Needed: a piston for a 12 mm bore in a twin-bore air slide. All distances run back from its front face.

- Rod: M4 stud, 7 mm long with 5.5 mm of thread, seated by its shoulder on the front face.
- Seal: a double-acting ring for 12 × 8 mm, 1.5 mm wide.
- Magnet: a ring 10 mm across and 3 mm thick, glued at the rear. A switch outside the bore must sense it. Only one of the two pistons in a slide gets a magnet, but both should be the same piece.
- Air must not leak from one face to the other at 0.7 MPa.
- A rubber ring, 10 mm across, presses on the front face with up to 300 N at the end of the stroke.
- With the table in, the rear air port begins 17.2 mm behind the front face and must stay open.

The magnet settles the material: steel would draw off its field, so the piston is aluminium 6061-T6. It is turned from bar, with the outside, groove and thread in one chucking, so they run true to each other.

At 11.85 mm it clears the bore by 0.075 mm a side and leaves the sealing to the ring. The groove is 8 mm across at its floor and 2 mm wide, centred 5 mm back, which leaves the 1.5 mm seal free to settle.

The M4 thread is 8.1 mm deep, so the stud cannot bottom. It must stay blind, or air would leak along it. The drill's point ends 9.8 mm back and the magnet's pocket begins at 11.8 mm, which leaves 2 mm of solid metal.

The pocket, 10.2 mm across and 3.2 mm deep, sinks the magnet below the rear face, with room for glue. The whole piston is 15 mm long and stops 2.2 mm short of the port.

The part in build123d (millimetres):

```python
"""Piston. Origin: its front face."""

import math
from build123d import *

LEAD_IN, BREAK = 0.3, 0.2  # chamfers at mouths and ends, the usual and the small one
DRILL_POINT = 140
PITCH = {2: 0.4, 2.5: 0.45, 3: 0.5, 4: 0.7, 5: 0.8}  # ISO metric coarse threads
PISTON_D, PISTON_L, PISTON_THREAD = 11.85, 15, 8.1
PISTON_GROOVE_D, PISTON_GROOVE_W, PISTON_GROOVE_AT = 8, 2, 5
POCKET_D = 10.2
POCKET_DEPTH = 3.2
DOWN = (Align.CENTER, Align.CENTER, Align.MAX)
ON_BASE = (180, 0, 0)


def tap_drill(size):
    return round(size - PITCH[size], 2)


def drill_depth(size, thread):
    """The tap drill goes 1.5 pitches deeper than the thread."""
    return math.ceil((thread + 1.5 * PITCH[size]) * 10 + 0.1) / 10


def point_length(d):
    return d / 2 / math.tan(math.radians(DRILL_POINT / 2))


def bored(d, depth, mouth=0):
    """A flat-bottomed or through hole with a chamfered mouth, down from each current location."""
    Cylinder(d / 2, depth, align=DOWN, mode=Mode.SUBTRACT)
    if mouth:
        Cone(d / 2, d / 2 + mouth, mouth, align=DOWN, mode=Mode.SUBTRACT)


def drilled(d, depth, mouth=0):
    """A blind hole that ends in the drill's point."""
    bored(d, depth, mouth)
    with Locations((0, 0, -depth)):
        Cone(0, d / 2, point_length(d), align=DOWN, mode=Mode.SUBTRACT)


def tapped(size, thread, mouth=BREAK):
    """A blind tapped hole."""
    drilled(tap_drill(size), drill_depth(size, thread))
    bored(size, thread, mouth)


def half_section(points):
    """The (radius, z) outline of a round piece."""
    with BuildSketch(Plane.XZ, mode=Mode.PRIVATE) as outline:
        with BuildLine():
            Polyline(*points, close=True)
        make_face()
    return outline.sketch


r, c, near, far = PISTON_D / 2, LEAD_IN, -PISTON_GROOVE_AT + PISTON_GROOVE_W / 2, -PISTON_GROOVE_AT - PISTON_GROOVE_W / 2
with BuildPart() as piston:
    revolve(half_section([(0, 0), (r - c, 0), (r, -c), (r, near), (PISTON_GROOVE_D / 2, near), (PISTON_GROOVE_D / 2, far), (r, far),
                          (r, c - PISTON_L), (r - c, -PISTON_L), (0, -PISTON_L)]), axis=Axis.Z)
    tapped(4, PISTON_THREAD)
    with Locations(Location((0, 0, -PISTON_L), ON_BASE)):
        bored(POCKET_D, POCKET_DEPTH)

result = piston.part
```
